A track's rear roller turns on a fixed pin that stands out from one side only. Measured from the face of its support, which has a reamed 8 mm hole 11.5 deep, the roller's two ball bearings lie at 1 to 6 (688, 8 × 16 × 5) and at 22.5 to 27.5 (686, 6 × 13 × 5). The belt's middle is at 19.5. The belt pulls forward with 200 N in all, and a drop off a step adds 200 N upward. The roller must be held endwise by one bearing only, and come off with a hand tool. It works in dusty, damp ducts. The year's need is 120.

Belt pull and drop act at right angles, so the pin sees 283 N at 19.5 mm from its support. An 8 mm section then carries 283 × 19.5 / 50.3 = 110 MPa, which 303 stainless stands, and it doesn't rust in damp ducts.

The pin is turned from both ends in a collet. The root, 8.03 by 11 long, is ground for a press fit in the support. A collar 10.2 across sets its depth and ends 0.2 short of the large bearing, which can therefore float. The small bearing sits against the step from 8 to 6. The pin ends 0.2 inside that bearing's face, so a washer and an M3 screw in the end clamp the ring and not the pin.

Both inner rings stand still, so their seats are ground to a free fit and the roller slides off once the screw is out.

The model, in CadQuery:

```python
"""Roller pin. Z runs outward from the large bearing's near face, which lies 1 mm out from the support's face."""

import cadquery as cq

PITCH = {2.5: 0.45, 3: 0.5, 4: 0.7}
PRESS = 0.03
END_FLOAT = 0.2
PIN_D, PIN_END_D, PIN_COLLAR_D, PIN_COLLAR_H, PIN_SEAT_L, PIN_THREAD = 8, 6, 10.2, 1, 11, 6.5
ROLLER_OUTER_BEARING = (6, 8.2, 13, 5)
ROLLER_SPAN = 21.5


def core_depth(m, depth):
    return depth + 2.5 * PITCH[m]


def tapped(body, m, depth):
    """A blind thread, with the tap drill's hole beyond it."""
    return (
        body.faces(">Z").workplane().hole(m, depth)
        .faces(">Z").workplane().hole(m - PITCH[m], core_depth(m, depth))
    )


BEARING_END = ROLLER_SPAN + ROLLER_OUTER_BEARING[3]
PIN_END = BEARING_END - END_FLOAT  # the screw clamps the small bearing; the large one floats

pin = (
    cq.Workplane("XY", origin=(0, 0, -PIN_COLLAR_H - PIN_SEAT_L))
    .circle((PIN_D + PRESS) / 2).extrude(PIN_SEAT_L)
    .faces("<Z").edges().chamfer(0.6)
    .faces(">Z").workplane().circle(PIN_COLLAR_D / 2).extrude(PIN_COLLAR_H - END_FLOAT)
    .faces(">Z").workplane().circle(PIN_D / 2).extrude(ROLLER_SPAN + END_FLOAT)
    .faces(">Z").edges().chamfer(0.3)
    .faces(">Z").workplane().circle(PIN_END_D / 2).extrude(PIN_END - ROLLER_SPAN)
    .faces(">Z").edges().chamfer(0.3)
)
pin = tapped(pin, 3, PIN_THREAD)

result = pin
```
